Job: clamp the outer ring of a servo motor's rear bearing into its bracket, and give the encoder's board support a flat base. Datum: the ring's rear face, which stands 0.15 mm proud of the bracket; angles from the horizontal.

- Outer ring: 22 mm outside, 18.2 mm inside. A hub turns on the same axis, 12.6 mm across up to 2.15 mm behind the datum and 17 mm across beyond that
- The bracket's rim round the part has a 31.8 mm bore
- On a 13.3 mm radius: M2 threads for this part at 110, 225 and 335°; the support's M2 screws pass at 0 and 180°, and 2 mm dowels at 150 and 300°
- The support, 31.6 mm across, stands flat on the rear face
- A phase plug at radius 13.9 mm, 75° (3.4 x 7.4 mm, its long side along the rim), and an earth terminal at 13.8 mm, 43° (4 mm across), must reach the bracket
- 75 N of thrust
- The encoder's magnetic pulse coil needs shielding from the motor's field
- 100,000 a year

Shielding settles the material: soft steel, DC01, which a plastic or aluminium ring couldn't replace. It is stamped from 2 mm sheet, drilled and countersunk, then zinc plated.

The 19.2 mm bore laps the bearing's ring by 1.4 mm and is 1.1 mm a side wider than the hub's 17 mm flange. Thrust puts only about 75 / 3 = 25 N on each screw.

The rear face must stay flat for the support, so the three screws are countersunk. Their heads are 1.24 mm high, fit within the 2 mm, and lie 0.08 mm below the face.

The outside is 31.6 mm across, 0.1 mm a side less than the bracket's rim. The dowels pass through 2.1 mm holes with only 0.05 mm of play a side, so they centre the ring as well as set its angle. From 29 to 94° the ring is cut back to a radius of 11.7 mm, which lets plug and earth terminal through; 2.1 mm of width remains there over the bearing.

The part in build123d (millimetres):

```python
"""Bearing retainer."""

import math
from build123d import *

SIDE = 40
PLAY = 0.1
M2_CLOSE = 2.2
M2_CLEAR = 2.4
SHOULDER_HOLE = 19.2
COVER_SPIGOT_BORE = 31.8
FIXING_R, RETAINER_ANGLES, DOWEL_ANGLES = 13.3, (110, 225, 335), (150, 300)  # one circle for the screws and dowels of retainer and encoder
RETAINER_T = 2
RETAINER_NOTCH_R = 11.7
RETAINER_NOTCH = (29, 94)
SINK_D = 4.48
SINK_BELOW = 0.08
DOWEL_D = 2


def polar(radius, angle):
    return (radius * math.cos(math.radians(angle)), radius * math.sin(math.radians(angle)))


RETAINER_SCREWS = [polar(FIXING_R, a) for a in RETAINER_ANGLES]
SUPPORT_SCREWS = [polar(FIXING_R, a) for a in (0, 180)]
DOWELS = [polar(FIXING_R, a) for a in DOWEL_ANGLES]


def retainer_outline():
    """A ring that the two dowels centre and clock; its wide notch passes the phase plug and the earth terminal."""
    rim, (start, end) = COVER_SPIGOT_BORE / 2 - PLAY, RETAINER_NOTCH
    with BuildSketch() as notch:
        Polygon((0, 0), polar(SIDE, start), polar(SIDE, end), align=None)
        Circle(RETAINER_NOTCH_R, mode=Mode.SUBTRACT)
    with BuildSketch() as outline:
        Circle(rim)
        add(notch.sketch, mode=Mode.SUBTRACT)
        fillet(outline.vertices(), RETAINER_T / 2)
        Circle(SHOULDER_HOLE / 2, mode=Mode.SUBTRACT)
    return outline.sketch


# Soft steel, so that it also closes the encoder's shield toward the rotor
with BuildPart() as retainer:
    extrude(retainer_outline(), RETAINER_T)
    with Locations(Plane.XY.offset(RETAINER_T)):
        with Locations(*RETAINER_SCREWS):
            CounterSinkHole(M2_CLOSE / 2, SINK_D / 2 + SINK_BELOW, counter_sink_angle=90)
        with Locations(*SUPPORT_SCREWS):
            Hole(M2_CLEAR / 2)
        with Locations(*DOWELS):
            Hole((DOWEL_D + PLAY) / 2)

result = retainer.part
```
